A hand-swung arm turns on an upright column, and its travel ends when a steel striker on the column meets a damper. I need the piece that holds the striker out from the column.

Take the column axis and the damper's centre height as datums. The column is 180 mm in diameter. Its tube ends 5 mm above that height, on a welded plug of the same diameter that reaches 15 mm below it. The striker block is 25 mm thick and 60 mm square, with its centre at radius 310 mm. A damper pushes on it sideways with 12 kN, from either side. A brake disc of 172 mm radius lies below, with its top 50 mm under the datum height. One per machine, 60 a year, used indoors.

The load is a sideways push on a cantilever, so the lug is a level plate, deep in the direction of the blow. It tapers from 100 mm at the column to 25 mm at radius 280 mm, where it meets the striker's inner edge at the striker's own thickness.

At the column, 12 kN × 220 mm on a 20 × 100 mm section gives 79 MPa. The outer end is worse: 12 kN × 30 mm on 20 × 25 mm gives 173 MPa. That is why it is S355, with a factor of two.

The plate is 20 mm thick and centred on the strike height, so it can be welded to both tube and plug and passes 40 mm above the disc. The inner end is cut to the column's 90 mm radius for a close weld. Laser cutting gives the whole outline in one pass.

The part in FreeCAD (millimetres):

```python
"""Slew stop lug. Welded to the upper column over its plug; it carries the striker.

The column's axis is z; z = 0 is the lug's underside, 10 below the damper's centre height.
"""

import FreeCAD as App
import Part
from FreeCAD import Vector

COLUMN = 180
DAMPER_AT = 310
SLEW_LUG_ROOT, SLEW_LUG_T, SLEW_STRIKER = 100, 20, (60, 60, 25)


def outline(points):
    """A face through (x, y)."""
    corners = [Vector(x, y, 0) for x, y in points]
    return Part.Face(Part.makePolygon(corners + corners[:1]))


tip, half = DAMPER_AT - SLEW_STRIKER[0] / 2, SLEW_STRIKER[2] / 2
lug = outline([
    (60, -SLEW_LUG_ROOT / 2),
    (COLUMN / 2, -SLEW_LUG_ROOT / 2),
    (tip, -half),
    (tip, half),
    (COLUMN / 2, SLEW_LUG_ROOT / 2),
    (60, SLEW_LUG_ROOT / 2),
]).extrude(Vector(0, 0, SLEW_LUG_T))
lug = lug.cut(Part.makeCylinder(COLUMN / 2, SLEW_LUG_T))

result = lug
Part.show(result)
```
